Every ball launcher leaves the works with its type, voltage and serial data on a permanent plate at the back, inside the channel in which the trolley handle slides.

- Datum: the midpoint between two holes in the channel's flat wall, 58 mm apart, for 3 mm rivets. The wall is 3 mm plastic.
- The rivets' heads are 5.3 mm across and 1.8 mm high.
- The print needs a clear field of at least 40 x 18 mm, centred between the holes.
- The handle's grip slides past about 5 mm in front of the wall and must touch neither plate nor rivets.
- The handle's legs leave 110 mm of width.
- Balls rub against it, and it gets damp and sun.
- 4,000 a year, with no sharp corners where hands reach in.

The grip decides the thickness. With 1 mm of sheet and a 1.8 mm rivet head, the stack stands 2.8 mm off the wall and leaves about 2 mm.

Aluminium 5052 resists damp and stays flat at 1 mm. It is laser cut, tumbled to take off the edges, and painted grey as a ground for the print.

The field is 48 x 22 mm with 2 mm corners. The rivets sit outside it, in a rounded ear at each end, so their heads stay 2.4 mm clear of the field. The ears are 10 mm wide, which leaves 3.4 mm of metal round each 3.2 mm hole. Over the ears the plate is 68 mm long, well within the space between the legs.

CAD program (FreeCAD, mm):

```python
"""Type plate. It is riveted by two ears to the inside of the handle's channel, above the sill."""

import FreeCAD as App
import Part
from FreeCAD import Vector

TYPE_PLATE_SIZE = (48, 22)
TYPE_PLATE_T = 1
TYPE_PLATE_EAR = 10
RIVET_X = 29
RIVET_D = 3
RIVET_HOLES = [Vector(s * RIVET_X, 0, 0) for s in (-1, 1)]

length, width = TYPE_PLATE_SIZE
plate = Part.makeBox(length, width, TYPE_PLATE_T, Vector(-length / 2, -width / 2, 0))
corners = [e for e in plate.Edges if e.BoundBox.ZLength > TYPE_PLATE_T / 2]
plate = plate.makeFillet(2, corners)

r = TYPE_PLATE_EAR / 2
outline = [
    Part.LineSegment(Vector(-RIVET_X, -r, 0), Vector(RIVET_X, -r, 0)),
    Part.Arc(Vector(RIVET_X, -r, 0), Vector(RIVET_X + r, 0, 0), Vector(RIVET_X, r, 0)),
    Part.LineSegment(Vector(RIVET_X, r, 0), Vector(-RIVET_X, r, 0)),
    Part.Arc(Vector(-RIVET_X, r, 0), Vector(-RIVET_X - r, 0, 0), Vector(-RIVET_X, -r, 0)),
]
ears = Part.Face(Part.Wire([c.toShape() for c in outline])).extrude(Vector(0, 0, TYPE_PLATE_T))
plate = plate.fuse(ears).removeSplitter()

for p in RIVET_HOLES:
    plate = plate.cut(Part.makeCylinder(RIVET_D / 2 + 0.1, TYPE_PLATE_T + 2, p - Vector(0, 0, 1)))

result = plate
Part.show(result)
```
